Upper body plate of a six-legged robot: it rests on six servo horns and carries the electronics. Datum: body centre, x right, y forward, mm.

- Horns under the plate at (±41, 75), (±63, 0), (±36, -75): 20 mm discs, four M3 threads on a 14 mm circle at 45° to the axes. A 5.6 mm screw head stands up in the middle of each.
- Each horn pushes up with as much as 11 N.
- Each leg swings 45° either way of its middle heading: straight out to the side for the middle pair, 42° forward of that for the front pair, 42° rearward for the rear pair. Its upright bracket rises past the plate, 15 mm from the horn's axis.
- M3 screws: body pillars (±30, 46), (±27, -30); board pillars (-39.3, -32.8), (-21.4, 51.3), (30.9, -61), (38.5, 56.5), (37.8, -28.8), (41.3, 35.9); converter (0, 46), (0, -24); controller (±25.5, 36.5), (±25.5, -20.5), (-25.5, -46); sensors (±9, 56).
- A snap-in grommet for a 28 mm hole in a 3 mm panel at (10.5, -50).
- 200 a year.

The grommet settles the thickness: 3 mm. The plate is laser-cut from 5052-H32, tumbled and anodised, with every hole cut in the same pass, so the patterns need no drilling jig.

The moving brackets settle the outline. A lobe of 12.5 mm radius over each horn stays 2.5 mm inside the bracket's 15 mm, and hollow arcs between the lobes give the bracket room as the leg swings.

Each horn gets a 6 mm pilot hole and four 3.2 mm screw holes. As the plate comes down, the pilot finds the centre screw's head and lines up the rest. Other M3 holes are 3.4 mm.

Strength is ample. The largest distance from a horn to its nearest body pillar is 47 mm. A 46 x 14 mm slot in each flank saves weight and leaves about 12 mm of plate, at the narrowest, between it and the outer edge. If a strip only that wide carried 11 N over the whole 47 mm, it would see 29 MPa.

The model, in FreeCAD:

```python
"""Top plate."""

import math
import FreeCAD as App
import Part
from FreeCAD import Vector

HORN_CIRCLE = 14
PLATE_T = 3
M3_HOLE = 3.4
HORN_HOLE, HORN_PILOT = 3.2, 6  # the head of a horn's centre screw finds the pilot hole
MIDDLE_HIP, REAR_HIP = (63, 0), (36, -75)
FRONT_HIP = (41, 75)  # the front swing brackets face each other and sweep 40.2 mm, so they pass at any two angles
LOBE_R, TAIL_R, FLANK_R = 12.5, 33, 50  # plate outline: round each hip, the hollow between the rear hips, and the other hollows
BELLY = 7  # underside of the bottom plate above the floor
PILLAR_L = 50
BODY_PILLARS = [(side * x, y) for x, y in ((30, 46), (27, -30)) for side in (-1, 1)]
SIDE_WINDOW, SIDE_WINDOW_AT = (46, 14), (36, 7)  # a slot in each flank of both plates saves weight
BOTTOM_Z = BELLY + PLATE_T  # upper face of the bottom plate
ROOF_Z = BOTTOM_Z + PILLAR_L  # underside of the top plate
DECK_Z = ROOF_Z + PLATE_T
CORNER_HEADING = 42
LEGS = {
    "left front": ((-FRONT_HIP[0], FRONT_HIP[1]), 1, 180 - CORNER_HEADING, 135, 9, 7),
    "left middle": ((-MIDDLE_HIP[0], 0), 1, 180, 183, 11, 0),
    "left rear": ((-REAR_HIP[0], REAR_HIP[1]), 1, 180 + CORNER_HEADING, 219, 5, 0),
    "right front": (FRONT_HIP, -1, CORNER_HEADING, 37, 6, 0),
    "right middle": (MIDDLE_HIP, -1, 0, -1, 13, 0),
    "right rear": (REAR_HIP, -1, -CORNER_HEADING, -54, 4, 0),
}
HIPS = [leg[0] for leg in LEGS.values()]
CONVERTER_Y = 11
CONVERTER_HOLES = 70
GROMMET_AT = (10.5, -50)
GROMMET_HOLE = 28
SENSOR_Y = 66
SENSOR_BOLTS = [(-9, -10), (9, -10)]  # from the face of the sensor bracket, which stands at SENSOR_Y
MAIN_AT = (13, -1)
MAIN_TURN = -12
MAIN_HOLES = [(-44.5, -42), (-44.5, 44), (30, -55), (13, 61.5)]  # the main board's four screws, from its middle
MAIN_PROPS = [(30, -22), (20, 42)]  # two more pillars, which the board only rests on
CONTROLLER_Y = 8
CONTROLLER_HOLES = [(x, y) for x in (-25.5, 25.5) for y in (-28.5, 28.5)] + [(-25.5, -54)]


def meet(a, ra, b, rb):
    """The point at ra from a and at rb from b that lies left of the line from a to b."""
    a, span = Vector(*a), Vector(*b) - Vector(*a)
    along = (ra**2 - rb**2 + span.Length**2) / (2 * span.Length)
    way = Vector(span).normalize()
    return a + way * along + Vector(-way.y, way.x, 0) * math.sqrt(ra**2 - along**2)


def toward(a, b, distance):
    return Vector(*a) + (Vector(*b) - Vector(*a)).normalize() * distance


def shifted(points, dx, dy):
    return [(x + dx, y + dy) for x, y in points]


def horn_holes():
    angles = [math.radians(45 + 90 * k) for k in range(4)]
    return [(HORN_CIRCLE / 2 * math.cos(angle), HORN_CIRCLE / 2 * math.sin(angle)) for angle in angles]


MAIN_PLACE = App.Placement(Vector(*MAIN_AT, DECK_Z + PILLAR_L), App.Rotation(Vector(0, 0, 1), MAIN_TURN))
MAIN_PILLARS = [tuple(MAIN_PLACE.multVec(Vector(x, y, 0)))[:2] for x, y in MAIN_HOLES + MAIN_PROPS]
CONVERTER_BOLTS = [(0, CONVERTER_Y + end * CONVERTER_HOLES / 2) for end in (-1, 1)]


def drill(diameter, at):
    """A cutter for a round hole through the plate."""
    return Part.makeCylinder(diameter / 2, PLATE_T + 2, Vector(at[0], at[1], -1))


def horn_pattern(hip):
    return [drill(HORN_PILOT, hip)] + [drill(HORN_HOLE, at) for at in shifted(horn_holes(), *hip)]


def side_window(x, y):
    """A cutter for an upright slot centred on x, y."""
    length, width = SIDE_WINDOW
    r, h = width / 2, (length - width) / 2
    low_left, low_right = Vector(x - r, y - h, -1), Vector(x + r, y - h, -1)
    top_left, top_right = Vector(x - r, y + h, -1), Vector(x + r, y + h, -1)
    wire = Part.Wire([
        Part.LineSegment(low_right, top_right).toShape(),
        Part.Arc(top_right, Vector(x, y + h + r, -1), top_left).toShape(),
        Part.LineSegment(top_left, low_left).toShape(),
        Part.Arc(low_left, Vector(x, y - h - r, -1), low_right).toShape(),
    ])
    return Part.Face(wire).extrude(Vector(0, 0, PLATE_T + 2))


def body_outline():
    """A round lobe at each hip, and a hollow arc from each lobe to the next."""
    ring = sorted(HIPS, key=lambda hip: -math.atan2(hip[1], hip[0]))
    gaps = [(a, b, TAIL_R if a[1] == b[1] == REAR_HIP[1] else FLANK_R) for a, b in zip(ring, ring[1:] + ring[:1])]
    hollows = [meet(a, LOBE_R + r, b, LOBE_R + r) for a, b, r in gaps]
    edges = []
    for k, (a, b, r) in enumerate(gaps):
        start, end = toward(a, hollows[k], LOBE_R), toward(b, hollows[k], LOBE_R)
        edges.append(Part.Arc(toward(a, hollows[k - 1], LOBE_R), toward(a, (0, 0), -LOBE_R), start).toShape())
        edges.append(Part.Arc(start, toward(hollows[k], (start + end) * 0.5, r), end).toShape())
    return Part.Face(Part.Wire(edges))


screws = BODY_PILLARS + MAIN_PILLARS + CONVERTER_BOLTS + shifted(CONTROLLER_HOLES, 0, CONTROLLER_Y) + shifted(SENSOR_BOLTS, 0, SENSOR_Y)
cutters = [side_window(side * SIDE_WINDOW_AT[0], SIDE_WINDOW_AT[1]) for side in (-1, 1)]
for hip in HIPS:
    cutters += horn_pattern(hip)
cutters += [drill(M3_HOLE, at) for at in screws]
cutters.append(drill(GROMMET_HOLE, GROMMET_AT))  # way for the converter's lead
plate = body_outline().extrude(Vector(0, 0, PLATE_T)).cut(cutters)

result = plate
Part.show(result)
```
